- Closes the underside of a small servo case. 20,000 a year.
- Datum: middle of the case's underside, z up.
- Case above: foot at z 7.9, outside 40.7 x 20.2 mm. Its rebate, 39.3 x 18.8 mm, ends at z 8.6.
- Four 2 mm screws come from below at (±17.8, ±7.55). Their heads, 3.8 mm across and 1.65 high, bear at z 2.6.
- Circuit board, 36.2 x 16.2 mm, cut back 3.7 mm round the screws, underside at z 3.1, components downward. It hangs from above; catch it if it sags, and leave it 0.2 mm free.
- Two fingers of the case above, 1 mm wide, pass the board's edges at x 11.5, y ±7.3 to ±8.2, and end at z 2.8. The motor's tabs come through the board at (-10.35, ±5.2) and end at z 2.3. Keep clear of both.
- A soft lead seal sits in the +x end wall on top of this part at z 7.8. Its collar is 7.4 mm wide and must be clear of any lip.
- Loads: the screws' clamping and the seal's squeeze.
- Fitted by hand, so it should go on either way round. Damp, salty air.

This is a shallow tray that must stay stiff under four screws in damp air. I mould it in PBT-GF30, which hardly swells.

A lip of 39.2 x 18.7 mm enters the rebate with 0.05 a side and seats at z 8.6, which leaves a 0.1 mm seam outside. It is interrupted for 7.8 mm at both ends, so the seal is clear whichever way round the cover goes on.

The corners are recessed 1.8 mm, with 4 mm seats on to z 2.6, so the heads are half sunk and stay above the underside. Above each head a solid column runs up to the lip's top and takes the clamping in compression. Inside, the hollow steps round the recesses to keep material behind them.

Walls are 1.5 mm and the floor is 1.3. Four ledges end at z 2.9, 0.2 below the board. The outer walls have 0.5 degree of draft, and the foot has a 1.5 mm chamfer.

CAD program (build123d, mm):

```python
"""Bottom cover."""

import math
from build123d import *

CASE_L = 40.5
CASE_W = 20
CORNER_R = 1.5
WALL = 1.5
FLOOR_T = 1.3
DRAFT, RIB_DRAFT = 0.5, 1
INSIDE_R = 0.3  # where walls meet floors
LOWER_SEAM = 7.8
SWELL = 0.1  # by its draft the middle case is so much wider a side at its foot, and narrower at its head
SKIRT, LIP_H, LIP_PLAY = 0.7, 0.8, 0.05  # stepped seams
FOOT_CHAMFER = 1.5
RECESS_H, RECESS_R = 1.8, 2.1  # corner recesses for the screw heads
HEAD_SEAT_Z, HEAD_SEAT_D, STEP_Z = 2.6, 4, 3.7  # the heads are sunk by half their height
SCREW_X, SCREW_Y = 17.8, 7.55
SCREW_CLEAR = 2.3
SCREW_BOSS_R = 2
CORNERS = [(sx * SCREW_X, sy * SCREW_Y) for sx in (-1, 1) for sy in (-1, 1)]
MOTOR_L = 19
MOTOR_Z = 23.1
BOARD_T = 1
BOARD_TOP = MOTOR_Z - MOTOR_L
BOARD_PLAY = 0.2  # the board hangs on the motor's tabs; the ledges only catch it
LEDGE_X, LEDGE_T, LEDGE_Y = 9, 1.2, 7.5
COLLAR_W = 7.4
WALL_OUT = CASE_L / 2 + SWELL
WALL_IN = WALL_OUT - WALL
BASE = (Align.CENTER, Align.CENTER, Align.MIN)


def up(z, x=0):
    return Plane(origin=(x, 0, z))


def down(z, x=0):
    return Plane(origin=(x, 0, z), x_dir=(1, 0, 0), z_dir=(0, 0, -1))


def drafted(sketch, height, angle=DRAFT, end_r=0):
    """A level sketch extruded the way it faces, narrowing by the mould's draft, and rounded by end_r at its far end."""
    prisms = []
    for face in sketch.faces():
        with BuildPart() as prism:
            extrude(face, height)
            draft([f for f in prism.faces() if abs(f.normal_at().Z) < 0.5], Plane(face), angle)
            if end_r:
                fillet(prism.faces().sort_by(Axis(face.center(), face.normal_at()))[-1].edges(), end_r)
        prisms.append(prism.part)
    return prisms


def outline(plane, inset):
    """The case seen from above, drawn in by inset all round."""
    with BuildSketch(plane) as sketch:
        RectangleRounded(CASE_L - 2 * inset, CASE_W - 2 * inset, max(CORNER_R - inset, 0.3))
    return sketch.sketch


def corner_pads(radius):
    """Four pads that run from the screws out past the corners."""
    with BuildSketch() as sketch:
        with Locations([(x + math.copysign(5 - radius, x), y + math.copysign(5 - radius, y)) for x, y in CORNERS]):
            RectangleRounded(10, 10, radius)
    return sketch.sketch


def room(plane, inset, boss_r=SCREW_BOSS_R):
    """The inside of a case part, between its walls and its four screw bosses."""
    with BuildSketch(plane) as sketch:
        Rectangle(CASE_L - 2 * inset, CASE_W - 2 * inset)
        add(corner_pads(boss_r), mode=Mode.SUBTRACT)
        on_wall = [v for v in sketch.vertices() if abs(v.X) > CASE_L / 2 - inset - 0.01 or abs(v.Y) > CASE_W / 2 - inset - 0.01]
        fillet(on_wall, 0.5)
    return sketch.sketch


lip_top = LOWER_SEAM + LIP_H
with BuildPart() as cover:
    add(drafted(outline(down(LOWER_SEAM), -SWELL), LOWER_SEAM))
    chamfer(cover.faces().sort_by(Axis.Z)[0].edges(), FOOT_CHAMFER)
    extrude(outline(up(LOWER_SEAM), SKIRT + LIP_PLAY - SWELL), LIP_H)  # lip
    add(drafted(corner_pads(RECESS_R), RECESS_H, RIB_DRAFT), mode=Mode.SUBTRACT)
    # Hollow, stepped over the corner recesses
    add(drafted(room(down(lip_top), WALL - SWELL), lip_top - STEP_Z), mode=Mode.SUBTRACT)
    add(drafted(room(down(STEP_Z), WALL + 0.1, RECESS_R + FLOOR_T), STEP_Z - FLOOR_T, 5, INSIDE_R), mode=Mode.SUBTRACT)
    # Ledges under the board
    with BuildSketch(up(FLOOR_T)):
        with GridLocations(2 * LEDGE_X, 2 * LEDGE_Y + WALL, 2, 2):
            Rectangle(LEDGE_T, WALL)
    extrude(amount=BOARD_TOP - BOARD_T - BOARD_PLAY - FLOOR_T, taper=RIB_DRAFT)
    # The lip stops at the grommet, and likewise at the other end: the cover fits either way round
    with Locations([(end * WALL_IN, 0, LOWER_SEAM) for end in (-1, 1)]):
        Box(2 * WALL, COLLAR_W + 0.4, LIP_H, align=BASE, mode=Mode.SUBTRACT)
    with Locations([(x, y, lip_top) for x, y in CORNERS]):
        Hole(SCREW_CLEAR / 2)
    with Locations([(x, y, RECESS_H) for x, y in CORNERS]):
        Cylinder(HEAD_SEAT_D / 2, HEAD_SEAT_Z - RECESS_H, align=BASE, mode=Mode.SUBTRACT)

result = cover.part
```
